The valve's nylon handle needs a metal core to take its torque from hand to stem. The handle is moulded round this core.

The stem ends in a 9.96 mm square, 19.5 mm long, with its corners turned down to 12 mm. At the foot of the square is a 12 mm round shoulder. An M5 screw in the stem's end, with a washer 15 mm across, has to clamp the core hard against that shoulder. The nylon boss is 24 mm outside, and we want at least 2 mm of nylon everywhere. The lowest 0.8 mm of the core stands out of the nylon, where the mould must close round it.

Torque is up to 19 N m, and steam in the line can warm the stem towards 130 °C. The core must neither turn nor slide in the nylon. Yearly need: 10,000.

Hexagon bar already has the flats that stop the core turning, so it is sawn from stainless 304 bar, 17 mm across flats, turned at both ends, broached and tumbled. The corners measure 19.6 mm, which leaves 2.2 mm of nylon in the boss.

It is 20 mm long, 0.5 more than the stem's square. The washer therefore presses on the core and never bottoms on the stem.

The first 3 mm are turned to a 16.5 mm round nose, a simple shape for the mould to close on. The remaining 17 mm of hexagon bear on the nylon at about 23 MPa for 19 N m. Nylon over the hexagon's two ends keeps it from sliding.

The hole is a 10 mm square right through, so the broach can pass, over a 10.2 mm pilot bore. At the square's corners 1.2 mm of steel is left in the nose and 1.7 in the hexagon.

CAD program (CadQuery, mm):

```python
"""Drive insert, the handle's metal core.

x runs along the stem's axis from the flat on the valve's body. The notch plate lies between,
so the core's nose starts at x = 6.7, where it meets the stem's shoulder.
"""

import cadquery as cq

SQUARE = 10
PLATE_X = 1.5
PLATE_T = 5
PLATE_FLOAT = 0.2
INSERT_HEX, INSERT_L, INSERT_PILOT = 17, 20, 10.2
NOSE_D = 16.5
NOSE_L = 3
INSERT_X = PLATE_X + PLATE_T + PLATE_FLOAT


def insert_outside():
    """The hexagon keys the insert against turning in the handle, its two ends against sliding."""
    nose = cq.Workplane("YZ", origin=(INSERT_X, 0, 0)).circle(NOSE_D / 2).extrude(NOSE_L)
    hexagon = (
        cq.Workplane("YZ", origin=(INSERT_X + NOSE_L, 0, 0))
        .transformed(rotate=(0, 0, 30))
        .polygon(6, INSERT_HEX, circumscribed=True)
        .extrude(INSERT_L - NOSE_L)
    )
    return nose.union(hexagon)


square = cq.Workplane("YZ", origin=(INSERT_X, 0, 0)).rect(SQUARE, SQUARE).extrude(INSERT_L)
pilot = cq.Workplane("YZ", origin=(INSERT_X, 0, 0)).circle(INSERT_PILOT / 2).extrude(INSERT_L)

result = insert_outside().cut(square).cut(pilot)
```
